In an underwater gripper a stainless rod, 9.9 mm across, slides 11.5 mm through this bush, which keeps the sea out of the motor. Datum: the front face of a ball bearing, forward positive; sizes in mm.
- The bush lies in a 23 bore that ends at a shoulder at 42; the bore opens to 24 over the first 3.4.
- Sea water at 10 bar stands ahead of it, air behind.
- The bearing's outer ring, 26 outside, may be pressed on. Its inner ring, 15.1 across, and a 13 collar that reaches to 3 both turn and must stay free.
- The rod's rear end moves between 5.3 and 16.8.
- Two M3 screws from the sides end 9.5 from the axis, at 26, and must not touch. Their holes aren't sealed and let the sea into the bore there.
- Seals use 2 mm O-ring cord, two of them on the rod.

A bush that guides a wet stainless rod and holds its seals wants a plastic that slides well and swells little: acetal, turned with its bore and grooves in one chucking so that they run true.

It is 41.6 mm long in a 42 mm pocket. The sea pushes it back with 1 MPa on the ring between 23 and 9.9 mm, 338 N. Its rear rim, 23.9 mm across with a 19 mm recess, passes this to the outer ring at about 2 MPa, and the recess, 4 mm deep, clears the turning parts.

Both rod grooves lie near the front, always on the rod, and the third seal sits outside, at 17, behind the wet screw holes. Each leaves 1.6 mm for the 2 mm cord, a 20% squeeze. A groove 5 mm wide and 18 across clears the screw tips by 0.5 mm. With the rod fully forward, 25 mm of it is still guided.

CAD program (FreeCAD, mm):

```python
"""Rod bush. Carries the rod's two seals and one of its own, shut in between the bore's shoulder and the bearing's outer ring.
Its recess clears the inner ring and the lead screw's collar, its wide groove the lock screws' tips.
z runs forward; its zero lies 30 ahead of the bearing's front face."""

import FreeCAD as App
import Part
from FreeCAD import Vector

SEAL_2 = (2, 1.6, 2.65)
LOCK_AT = 4
SLIP = 0.1
ROD_D = 10
BEARING_AT = -30
BUSH_RIM, BUSH_RECESS, BUSH_PLAY = (24, 3), (19, 4), 0.4  # the sea presses the bush's rim onto the bearing's outer ring
BUSH_D, BUSH_Z, ROD_SEALS_AT, BUSH_SEAL_AT, BUSH_GROOVE = 23, (BEARING_AT + BUSH_PLAY, 12), (7, 1), -13, (18, 5)


def disc(d, z0, z1):
    """A round step on the z axis."""
    return Part.makeCylinder(d / 2, abs(z1 - z0), Vector(0, 0, min(z0, z1)))


def groove(inner, outer, at, width):
    """A ring-shaped cut about the z axis."""
    z0, z1 = at - width / 2, at + width / 2
    return disc(outer, z0, z1).cut(disc(inner, z0, z1))


def rims(part, d, z):
    """The round edges of that diameter about the z axis, at that height."""
    round_edges = [e for e in part.Edges if isinstance(e.Curve, Part.Circle)]
    return [e for e in round_edges
            if abs(e.Curve.Radius - d / 2) < 0.001 and (e.Curve.Center - Vector(0, 0, z)).Length < 0.001]


(back, front), rim = BUSH_Z, BUSH_RIM[0] - SLIP
rim_end = back + BUSH_RIM[1]
bush = disc(BUSH_D - SLIP, rim_end, front).multiFuse([
    disc(rim, back, rim_end - 1),
    Part.makeCone(rim / 2, (BUSH_D - SLIP) / 2, 1, Vector(0, 0, rim_end - 1)),
]).removeSplitter()
bush = bush.cut(disc(ROD_D, back, front))
bush = bush.cut(disc(BUSH_RECESS[0], back, back + BUSH_RECESS[1])).removeSplitter()
bush = bush.makeChamfer(
    0.5, rims(bush, BUSH_D - SLIP, front) + rims(bush, ROD_D, front) + rims(bush, ROD_D, back + BUSH_RECESS[1]))
for at in ROD_SEALS_AT:
    bush = bush.cut(groove(ROD_D - 1, ROD_D - SLIP + 2 * SEAL_2[1], at, SEAL_2[2]))
bush = bush.cut(groove(BUSH_D - 2 * SEAL_2[1], BUSH_D, BUSH_SEAL_AT, SEAL_2[2]))
bush = bush.cut(groove(BUSH_GROOVE[0], BUSH_D, -LOCK_AT, BUSH_GROOVE[1]))

result = bush.removeSplitter()
Part.show(result)
```
